This post passes through the skin and joins a bone implant to an artificial leg. We need 250 a year. Heights are from its lower end.

The implant's socket tapers 1:16 on the diameter; its mouth is 19.84 mm at height 80.5 and its floor is at 112.5. An M6 × 110 socket-head screw comes up through the post into a thread in that floor, and must draw the taper home.

A steel sleeve with the same taper, 19.91 mm at its mouth at height 15.5, is drawn on from below by an M12 × 1 screw that reaches height 6.5. A 3 mm pin in the sleeve, at height 2.3, reaches in to 7.8 mm from the axis and sets the angle. The sleeve needs 1 mm of draw.

The connector below gives way at about 300 N m of bending, and the post must outlast it. It lives in sweat and body fluid, so use an ISO 5832 metal. The clinic must be able to hold it against turning.

Bending decides the material. The weakest section under nearly the full bending lies where the screw head's 11 mm bore ends, at 19.8 mm outside: 691 mm³. Cold-drawn 316 implant bar yields at 690 MPa, so it holds 477 N m against the 300 asked.

Both tapers are turned and run out into a plain 20 mm post, so there is no step to raise stress or catch the skin. The upper cone is 32 mm long and the lower 17; the whole is 110.

The M6 head sits 14 mm up, above the 8 mm of M12 × 1 thread, so the two screws don't meet. Its seat has a 0.5 mm corner radius. A 3.1 mm keyway runs 6 mm up from the end and leaves the pin 2.2 mm to travel. Two milled flats, 18 across and 8 high, take a spanner whose jaws are no thicker than that; with the 2 mm radii at their ends, each recess is 11.5 mm high. The post is polished and plated gold.

CAD program (build123d, mm):

```python
"""Double cone."""

from build123d import *

EDGE = 0.5
REAR = (0, 1, 0)
SIDES = (1, -1)
BASE = (Align.CENTER, Align.CENTER, Align.MIN)
TAPER = 1 / 16  # on the diameter; the upper cone is an 18/20 implant taper
CONE_L, POST_D = 110, 20
LOWER_CONE_L, UPPER_CONE_L = 17, 32
LOWER_TIP_D, UPPER_TIP_D = POST_D - LOWER_CONE_L * TAPER, POST_D - UPPER_CONE_L * TAPER
CONE_OUTSIDE = [(LOWER_TIP_D - 1, 0), (LOWER_TIP_D + EDGE * TAPER, EDGE), (POST_D, LOWER_CONE_L), (POST_D, CONE_L - UPPER_CONE_L), (UPPER_TIP_D + EDGE * TAPER, CONE_L - EDGE), (UPPER_TIP_D - 1, CONE_L)]
LOCK_SEAT = 14
LOCK_HEAD_D = 11
LOCK_SHANK_D = 6.6
LOCK_BORE = [(LOCK_HEAD_D, 0), (LOCK_HEAD_D, LOCK_SEAT - EDGE), (LOCK_HEAD_D - 2 * EDGE, LOCK_SEAT, EDGE)]
CONE_THREAD = (12, 1, 0, 8)
CONE_FLATS, CONE_FLAT_Z, CONE_FLAT_L, CONE_FLAT_R = 18, 44, 12, 2  # for the counter-holder and the puller; at the sides, where walking bends it least
KEY_SLOT_W = 3.1
KEY_SLOT_END = 4.5
KEY_REACH = 7.8


def half_section(rows):
    """A turned outline, closed along its axis."""
    points = [(row[0] / 2, row[1]) for row in rows]
    with BuildSketch(Plane.XZ) as section:
        with BuildLine():
            Polyline(points[-1], (0, points[-1][1]), (0, points[0][1]), points[0])
            for a, b, row in zip(points, points[1:], rows[1:]):
                RadiusArc(a, b, -row[2]) if len(row) > 2 else Line(a, b)
        make_face()
    return section.sketch


def key_slot():
    with BuildSketch(Plane.XZ) as slot:
        SlotCenterPoint((0, -1), (0, KEY_SLOT_END), KEY_SLOT_W)
    return slot.sketch


with BuildPart() as cone:
    revolve(half_section(CONE_OUTSIDE), Axis.Z)
    Cylinder(LOCK_SHANK_D / 2, CONE_L, align=BASE, mode=Mode.SUBTRACT)
    revolve(half_section(LOCK_BORE), Axis.Z, mode=Mode.SUBTRACT)
    Cylinder(CONE_THREAD[0] / 2, CONE_THREAD[3], align=BASE, mode=Mode.SUBTRACT)
    with BuildSketch(Plane.XZ):
        with Locations(*[(s * (CONE_FLATS + POST_D) / 2, CONE_FLAT_Z) for s in SIDES]):
            RectangleRounded(POST_D, CONE_FLAT_L, CONE_FLAT_R)
    extrude(amount=POST_D, both=True, mode=Mode.SUBTRACT)
    extrude(Pos(0, KEY_REACH - 0.3, 0) * key_slot(), POST_D, dir=REAR, mode=Mode.SUBTRACT)

result = cone.part
```
